Children carry and swap this battery pack for a toy quadcopter; the part is its lower shell, closed by a welded lid at 14.1 mm. Heights are from the aircraft's ground, X forward from its middle. It holds a pouch cell 30 × 20 × 7 mm, centred at X -10.8, which may swell by a tenth. The cell is taped under the lid, with its underside at 7.2 mm until the weld sinks both by 0.3 mm. A circuit board 19 mm wide lies from X 6 to 16.4, underside at 11.2 mm, located at (13, ±7.4) by the lid's 1.4 mm pegs, with a socket below it facing forward, 5.8 mm wide and centred at 9.4 mm. The pack slides forward into a bay 25.2 mm wide, floor at 5.0 mm, whose rear edge at X -5.8 stops it. Barbs there catch its sides at X -17.9, 0.8 mm deep. Freeing it may take 30 N by fingertip. 100,000 a year.

The shell has to survive pockets and drops around a soft cell, so it is ABS with walls of about 1 mm, and ABS welds well to a lid of the same. The outline is 45.5 × 24.8 mm, which leaves 0.2 mm a side in the bay. Inside, 1 mm stays free under the cell for swelling and for the lid's sinking.

Behind X -6 the shell is 1.2 mm deeper. That step is the stop, and the deeper part is the grip, with a shallow thumb hollow and a nail groove 13 mm wide behind a lip for the 30 N pull. Notches 1 mm deep in the sides take the barbs; a second pair, 20 mm further forward, catches them again on the way out. The nose has a ramp.

Two posts carry the board and receive the lid's pegs, which hold it in place. The socket's window opens through nose and floor, with sides leaning 4°, so the two mould halves form it without a slide.

CAD program (CadQuery, mm):

```python
"""Battery case."""

import math
import cadquery as cq

WALL = 1.0
DRAFT = 1.0
PIN_DRAFT = 0.7
SHUT_OFF = 4  # lean of the edges along which the halves of a mould shut on each other
BELLY = 15.5
BOSS = 3.2
PEG_HOLE = 1.7
PACK_REAR, PACK_FRONT, PACK_STEP, PACK_W, PACK_WALL = -27.5, 18, -6, 24.8, 1.1
PACK_TOP = BELLY - 0.1
LID_Z = PACK_TOP - WALL
BEAD_H = 0.3
PACK_SEAM = LID_Z - BEAD_H
PACK_LOW, PACK_GRIP_LOW = 5.2, 4
NOSE_RAMP = (1.9, 1.1)
NAIL_LIP, NAIL_GROOVE = 1.2, (1.5, 13, 1.1)
THUMB_R, THUMB_DEEP = 32, 0.5
THUMB_CENTRE = (PACK_STEP - 7.5, 0, PACK_GRIP_LOW + THUMB_DEEP - THUMB_R)
PACK_NOTCHES, NOTCH_L, NOTCH_DEEP = (-20.5, -0.5), 7, 1
CELL_W = 20
CELL_BOARD_Z = 11.2
CELL_BOARD_PEGS = [(13, 7.4), (13, -7.4)]
SOCKET_W = 5.8
SOCKET_H = 3.6
SOCKET_X = (10, 16.6)


def slope(angle):
    return math.tan(math.radians(angle))


def post(x, y, d, root, tip, angle=PIN_DRAFT):
    """A boss with draft, from the height of its root to that of its tip, where it is d across."""
    length = tip - root
    return cq.Solid.makeCone(d / 2 + length * slope(angle), d / 2, length, cq.Vector(x, y, root))


def ramp(x, z, length, height):
    """The wedge that a lead-in takes off an edge which runs along Y at x, z; length and height point into the piece."""
    return (
        cq.Workplane("XZ")
        .polyline([(x + 2 * length, z - height), (x - length, z + 2 * height), (x - length, z - height)])
        .close()
        .extrude(PACK_W, both=True)
    )


def pack_block(low, inset=0):
    """The case's outline drawn down from the seam, its sides leaning in."""
    plan = (
        cq.Sketch()
        .push([((PACK_FRONT + PACK_REAR) / 2, 0)])
        .rect(PACK_FRONT - PACK_REAR - 2 * inset, PACK_W - 2 * inset)
        .reset()
        .vertices(">X")
        .fillet(5 - inset)
        .reset()
        .vertices("<X")
        .fillet(max(2 - inset, 0.5))
    )
    return cq.Workplane("XY", origin=(0, 0, PACK_SEAM)).placeSketch(plan).extrude(low - PACK_SEAM, taper=DRAFT)


def pack_notches(low, inset=0, angle=DRAFT):
    """The notches in the case's sides, which widen from the seam down."""
    height = PACK_SEAM - low
    grow = inset + height * slope(angle)
    return (
        cq.Workplane("XY", origin=(0, 0, low))
        .pushPoints([(x, y) for x in PACK_NOTCHES for y in (-PACK_W / 2, PACK_W / 2)])
        .rect(NOTCH_L + 2 * grow, 2 * (NOTCH_DEEP + grow))
        .extrude(height, taper=angle)
    )


def socket_window():
    """The opening at the cartridge's nose, through which its socket is reached."""
    window = cq.Workplane("XY")
    for x, width, top in (
        (SOCKET_X[1] - 4.1, 4.7, CELL_BOARD_Z - SOCKET_H),
        (SOCKET_X[1] - 0.5, SOCKET_W + 1.4, CELL_BOARD_Z + 0.3),
    ):
        length = PACK_FRONT + 1 - x
        window = window.add(
            cq.Workplane("XY", origin=(x + length / 2, 0, PACK_GRIP_LOW))
            .rect(length, width)
            .extrude(top - PACK_GRIP_LOW, taper=SHUT_OFF)
        )
    return window.combine()


def pack_room():
    """What lies inside the case's walls."""
    low = PACK_LOW + WALL
    return (
        pack_block(low, PACK_WALL)
        .cut(pack_notches(low, PACK_WALL))
        .cut(ramp(PACK_FRONT - WALL / 2, PACK_LOW + 0.85 * WALL, -NOSE_RAMP[0], NOSE_RAMP[1]))
    )


def thumb_ball(radius):
    return cq.Workplane("XY").sphere(radius).rotate((0, 0, 0), (0, 1, 0), 90).translate(THUMB_CENTRE)


floor = PACK_LOW + WALL

# the part that enters the bay
bay = cq.Workplane("XY").box(30, 30, 3, centered=(False, True, False)).translate((PACK_STEP, 0, PACK_LOW - 3))

# the grip is cored to an even wall
core_h = PACK_LOW - PACK_GRIP_LOW
grip_core = (
    cq.Workplane("XY")
    .box(16.6, CELL_W, core_h, centered=(True, True, False))
    .translate((PACK_STEP - 9.4, 0, floor - core_h))
    .cut(thumb_ball(THUMB_R + WALL))
)

nail_groove = (
    cq.Workplane("XY")
    .box(*NAIL_GROOVE, centered=(False, True, False))
    .translate((PACK_REAR + NAIL_LIP + 0.2, 0, PACK_GRIP_LOW))
)

case = (
    pack_block(PACK_GRIP_LOW)
    .faces("<Z")
    .edges()
    .chamfer(0.5)
    .cut(bay)
    .cut(ramp(PACK_FRONT, PACK_LOW, -NOSE_RAMP[0], NOSE_RAMP[1]))
    .cut(pack_notches(PACK_GRIP_LOW - 1, angle=DRAFT * 0.8))
    .cut(pack_room())
    .cut(grip_core)
    .cut(thumb_ball(THUMB_R))  # thumb hollow
    .cut(nail_groove)
    .cut(socket_window())
)

for x, y in CELL_BOARD_PEGS:
    case = case.union(cq.Workplane(obj=post(x, y, BOSS + 0.2, floor, CELL_BOARD_Z)))

peg_holes = (
    cq.Workplane("XY", origin=(0, 0, CELL_BOARD_Z))
    .pushPoints(CELL_BOARD_PEGS)
    .circle(PEG_HOLE / 2)
    .extrude(-3)
)

result = case.cut(peg_holes)
```
